- Job: close the rear of an open-fronted paper organizer, keep its frame square, and stop shelves and paper that are pushed in.
- The frame's rear edges lie in one plane, 995 mm wide and 413 mm high. All its boards are 16 mm thick. A 1 mm edge band on each end of the top and bottom boards makes the frame 997 mm wide overall.
- From the centre of that plane, the top and bottom boards are centred at ±198.5 mm of height, and five uprights at 0, ±244.75 and ±489.5 mm of width.
- A 100 N sideways push at a top corner must not make the frame lean.
- It may add up to 10 mm of depth and must not show past the frame from the side or above.
- The buyer fits it with household tools, in a dry room. The fixings are 40 flat-head wire nails 1.4 x 20 mm, 100 mm apart: ten along each of the top and bottom boards and four up each upright.
- 20,000 a year.

Four-sided frames rack; a sheet fixed to all their edges does not. The back is therefore one flat piece of 3 mm MDF that reaches every rear edge, sawn from sheet.

It measures 991 x 409 mm, 2 mm inside the frame's boards on each side. That hides small errors in squareness, yet the sheet still covers 14 mm of each 16 mm outer board, which is enough to fix it along the middle of the edge.

A 100 N push gives a shear stress of only 100 / (991 x 3) = 0.03 MPa, so the fixings decide the strength, not the sheet. The ten nails in the top board take 10 N each, and press on the sheet with 10 / (1.4 x 3) = 2.4 MPa, far below the tens of MPa that crush MDF under a nail. The uprights support the sheet about every 245 mm against buckling. It weighs 0.9 kg.

There are no holes or notches. Its square corners also help the buyer to true the frame.

The part in OpenSCAD (millimetres):

```openscad
// Back.

$fn = 96;

WIDTH = 997;
HEIGHT = 413;
BAND_T = 1;
BACK_T = 3;
BACK_INSET = 2;
PANEL_L = WIDTH - 2 * BAND_T;
BACK_W = PANEL_L - 2 * BACK_INSET;
BACK_H = HEIGHT - 2 * BACK_INSET;

cube([BACK_W, BACK_H, BACK_T], center = true);
```
